Three water probes, each 12 mm across, hang from a round cap with their axes on a 9 mm radius, and their sensing tips are 94 mm below the cap's underside. They are lowered into a fish pond on a cord, where they may swing against banks, stones or the raft itself. We need 25 guards a year that protect them and let pond water pass freely over the tips. The cap has a spigot 35.8 mm across and 12 mm long to carry the guard, and the whole must draw up through a sleeve of 44.6 mm bore.

The probes fill a circle of 30 mm and the spigot is 35.8 mm, so a stock PVC pipe of 40 mm with a 2 mm wall suits both. Its 36 mm bore slips on the spigot for cementing and leaves 3 mm round the probes, and its outside passes the 44.6 mm sleeve.

It is sawn to 110 mm, so the edge stands 16 mm below the tips and takes the knock when the set lands on something.

The open end alone would leave stale water inside. Four 10 mm holes are drilled right across the pipe, 14, 28, 42 and 56 mm from the lower end, which puts the lowest beside the tips. Each is turned 90° from the next. Water can then pass from any side, while holes in the same line keep 18 mm of wall between them.

The model, in build123d:

```python
"""Probe guard. It lies along x: the lower, open end is at x = 0, and the end that meets the cap's underside at x = 110."""

import math
from collections import namedtuple
from build123d import *

AFT = (1, 0, 0)
STARBOARD = (0, 1, 0)
UP = (0, 0, 1)
CUT = Mode.SUBTRACT


def sin(angle):
    return math.sin(math.radians(angle))


def cos(angle):
    return math.cos(math.radians(angle))


def polar(radius, angle, centre=(0, 0)):
    return centre[0] + radius * cos(angle), centre[1] + radius * sin(angle)


Drilled = namedtuple("Drilled", "at along d depth kind blind pitch", defaults=("drill", False, None))
PITCH = {3: 0.5, 4: 0.7, 5: 0.8, 6: 1.0, 8: 1.25, 10: 1.5}  # ISO 261, coarse
CLEAR = {3: 3.4, 4: 4.5, 5: 5.5, 6: 6.6, 8: 9}  # ISO 273, medium
SINK = 2.24  # ISO 10642 head over thread
GUARD_D = 40
GUARD_WALL = 2
GUARD_Z = (55, 165)
GUARD_HOLES = [Drilled((x, *polar(GUARD_D / 2, a)), (0, *polar(-1, a)), 10, GUARD_D) for x, a in ((14, 0), (28, 90), (42, 0), (56, 90))]


def at(origin, z=UP, x=None):
    """A place whose z points the given way."""
    return Plane(origin, x_dir=x or (AFT if abs(z[0]) < 1e-9 else STARBOARD if abs(z[1]) < 1e-9 else UP), z_dir=z).location


def boss(d, length, origin=(0, 0, 0), way=UP, mode=Mode.ADD):
    with Locations(at(origin, way)):
        Cylinder(d / 2, length, align=(Align.CENTER, Align.CENTER, Align.MIN), mode=mode)


def drill(holes):
    for h in holes:
        start, way = Vector(h.at), Vector(h.along)
        boss(CLEAR[h.d] if h.kind == "sink" else h.d, h.depth, h.at, h.along, CUT)
        if h.kind == "sink":
            with Locations(at(h.at, h.along)):
                Cone(SINK * h.d / 2, 0, SINK * h.d / 2, align=(Align.CENTER, Align.CENTER, Align.MIN), mode=CUT)
        if h.kind == "tap" and h.blind:
            boss(tap_drill(h), 3 * PITCH[h.d], start + way * h.depth, h.along, CUT)


def tap_drill(hole):
    return round(hole.d - (hole.pitch or PITCH[hole.d]) + 0.01, 1)


def round_tube(d, wall, x0, x1):
    with BuildSketch(Plane.YZ.offset(x0)) as section:
        Circle(d / 2)
        Circle(d / 2 - wall, mode=CUT)
    extrude(section.sketch, x1 - x0)


with BuildPart() as guard:
    round_tube(GUARD_D, GUARD_WALL, 0, GUARD_Z[1] - GUARD_Z[0])
    drill(GUARD_HOLES)

result = guard.part
```
